This shaft joins a sealed thruster's motor to its propeller without gears. Positions are in mm from the shaft's tail end.

- 0 to 6: ball bearing, bore 8, free to float
- 14 to 74: motor rotor, bore 14, bonded on; it goes on from the tail, after the front bearing
- 85.5 to 93.5: ball bearing, bore 12, which locates the shaft both ways; a standard 12 mm circlip fits in front of it
- 99 to 106 and 111 to 119: rubber shaft seals for 12 mm
- 122 to 142: propeller hub, bore 11.8 at its near end, narrowing 1 in 10; a 4 × 16 cross pin at 125
- From 142: M8 nut, with a locking set screw at 157

Duty: 1,800 rpm both ways, 2 N m at most, 65 N of thrust, 3 MPa of sea water on the propeller's end. We need 36 a year.

Sea water reaches the front end and rubber runs on it, so I turn the shaft from 316 and hard-chrome the seals' track. The track is ground to 11.9 mm, which leaves 0.05 mm a side for the chrome.

Diameters step up from the tail: 8 mm journal, 13.97 mm rotor seat, 16 mm collar. The rotor slides on from behind and stops at the collar, whose other face locates the front bearing.

The sea pushes inward with 3 × 113 = 339 N, and reverse or forward thrust can add 65 N. The circlip takes this on its 11.5 mm groove: 404 N / 9.2 mm² = 44 MPa.

The propeller's seat tapers 1 in 10 and ends 1.5 mm short of the hub's end, so the nut always draws the hub up tight. A 3.97 mm cross hole holds the pin. Beyond the M8 thread I leave a plain 6 mm tip, so the set screw doesn't bruise the thread.

The part in build123d (millimetres):

```python
"""Direct shaft."""

from collections import namedtuple
from functools import cache
from build123d import *

CAN_L = 94
CAN_FLOOR = 6
STATOR_Z = 14
STATOR_L = 60
ROTOR_BORE = 14
CAP_L = 12
CAP_Z = CAN_L - CAP_L
SMALL_BEARING, LARGE_BEARING = (8, 19, 6, 11.6), (12, 28, 8, 17.1)  # 698 and 6001: bore, outside, width, inner ring
NOSE_BEARING_Z = CAP_Z + 3.5
BEARING_FIT = 0.005
TRACK_D, TRACK_Z = 11.9, 97  # the seals' track, ground under size for its hard chrome
HUB_Z = 122
HUB_L = 20
NUT_THREAD_L = 12
TAPER, TAPER_Z, DRAW_UP = 0.1, HUB_Z - 1, 1.5
PIN_D = 4
PIN_L = 16
PIN_Z = 3
PIN_HOLE = PIN_D - 0.03
TIP_D = 6
TIP_L = 6.5
Circlip = namedtuple("Circlip", "groove t width lug")
SHAFT_CLIP = Circlip(11.5, 1, 1.8, 3.3)
CLIP_PLAY = 0.1


def section(*points):
    """Half of a turned piece's section, as (diameter, z)."""
    with BuildSketch(Plane.XZ) as sketch:
        Polygon(*[(d / 2, z) for d, z in points], align=None)
    return sketch.sketch


ROTOR_SEAT, TAPER_END = ROTOR_BORE - 0.03, HUB_Z + HUB_L - DRAW_UP
SMALL_JOURNAL, LARGE_JOURNAL = SMALL_BEARING[0] + BEARING_FIT, LARGE_BEARING[0] + BEARING_FIT
SHAFT_END = HUB_Z + HUB_L - 0.5 + NUT_THREAD_L + TIP_L


def rotor_end():
    """The outline of a shaft's tail journal and its shoulder."""
    journal, shoulder = SMALL_JOURNAL, SMALL_BEARING[0] + 3
    return [(0, 0), (journal - 1, 0), (journal, 0.5), (journal, CAN_FLOOR), (shoulder, CAN_FLOOR), (shoulder, STATOR_Z - 4)]


def taper(z):
    """The diameter of the propeller's seat, that far along the pod."""
    return TRACK_D - TAPER * (z - TAPER_Z)


def propeller_end(shift):
    """The outline of a shaft from its nose journal, past the circlip's groove, the taper and the M8 thread, to its tip."""
    journal, top = LARGE_JOURNAL, HUB_Z + HUB_L - 0.5
    near = NOSE_BEARING_Z + LARGE_BEARING[2]
    far = near + SHAFT_CLIP.t + CLIP_PLAY
    steps = ((journal, NOSE_BEARING_Z), (journal, near), (SHAFT_CLIP.groove, near), (SHAFT_CLIP.groove, far), (journal, far), (journal, TRACK_Z - 1), (TRACK_D, TRACK_Z),
             (TRACK_D, TAPER_Z), (taper(TAPER_END), TAPER_END), (6.3, TAPER_END), (6.3, top + 2.5), (8, top + 2.5),
             (8, top + NUT_THREAD_L - 1), (TIP_D, top + NUT_THREAD_L), (TIP_D, SHAFT_END), (0, SHAFT_END))
    return [(d, z + shift) for d, z in steps]


@cache
def make_direct_shaft():
    """The rotor goes on from the tail, after the nose's circlip, up to the collar."""
    collar, top = LARGE_BEARING[0] + 4, STATOR_Z + STATOR_L
    with BuildPart() as shaft:
        revolve(section(*rotor_end(), (ROTOR_SEAT, STATOR_Z - 1), (ROTOR_SEAT, top), (collar, top), (collar, NOSE_BEARING_Z), *propeller_end(0)), Axis.Z)
        with Locations((0, 0, HUB_Z + PIN_Z)):
            Cylinder(PIN_HOLE / 2, PIN_L, rotation=(90, 0, 0), mode=Mode.SUBTRACT)
    return shaft.part


result = make_direct_shaft()
```
